- Two of these stand upright, one on each side of a sloping sheet-metal chute, and carry it at the end of a conveyor.
- Datum: the top of the foot plate on which the piece stands.
- Foot plate: 5 mm thick, with one countersunk hole for an M5 screw from below under the middle of each piece.
- Chute: 38 mm wide outside, its flat side against the piece. Each side has two 3.4 mm holes, one above the other, at 79 and 88 mm height.
- The chute's upper lip must be set in height on assembly, to lie close to the belt without touching.
- Load: 100 N pressing down on the chute's low end, 59 mm from the posts' centre line, shared by the pair.
- 200 pieces a year; dry rooms.

The height of the chute has to be set, so the post needs a slot rather than holes. A 20 x 20 mm slotted aluminium profile has one on every face. The chute's screws pull on slot nuts, slide to the right height and are then tightened.

The profile is sawn to 108 mm, which leaves 20 mm of slot above the upper screw. Its core hole, 4.2 mm, is already the tapping size for M5. It is threaded 14 mm deep from the lower end; a 16 mm screw through the 5 mm foot uses 11 mm of that.

Half the load, 50 N at 59 mm from the centre line, tips the post. It pivots on its edge, 10 mm nearer the load, so the lever is 49 mm and the moment 2.45 N m. The screw is 10 mm from that edge and therefore sees 245 N. One M5 is enough. Sawing and one thread are all the work there is.

The model, in OpenSCAD:

```openscad
// Chute post.

$fn = 96;

eps = 0.01;

SMALL = 20;
POST_L = 108;
POST_THREAD = 14;

// T-slot profile
opening = 6.2;
lip = 1.6;
room = 11;
depth = 6.1;
core = 4.2;
web = 1.25;
corner = 1.5;

// The section of a T-slot profile.
module slot_section(size) {
    face = size / 2;
    floor_y = size / 2 - depth;
    half = [
        [opening / 2, face + 1],
        [opening / 2, face - lip],
        [room / 2, face - lip],
        [room / 2, room / 2 + web],
        [floor_y + web - 2 * web, floor_y]
    ];
    difference() {
        offset(r = corner)
            square(size - 2 * corner, center = true);
        for (a = [0:90:270])
            rotate(a)
                polygon(concat(
                    [for (i = [len(half) - 1:-1:0]) half[i]],
                    [for (p = half) [-p[0], p[1]]]
                ));
        circle(d = core);
    }
}

// A plain hole up from the foot of the post.
module bore(d, depth) {
    translate([0, 0, -eps])
        cylinder(d = d, h = depth + eps);
}

difference() {
    linear_extrude(POST_L)
        slot_section(SMALL);
    bore(5, POST_THREAD);
}
```
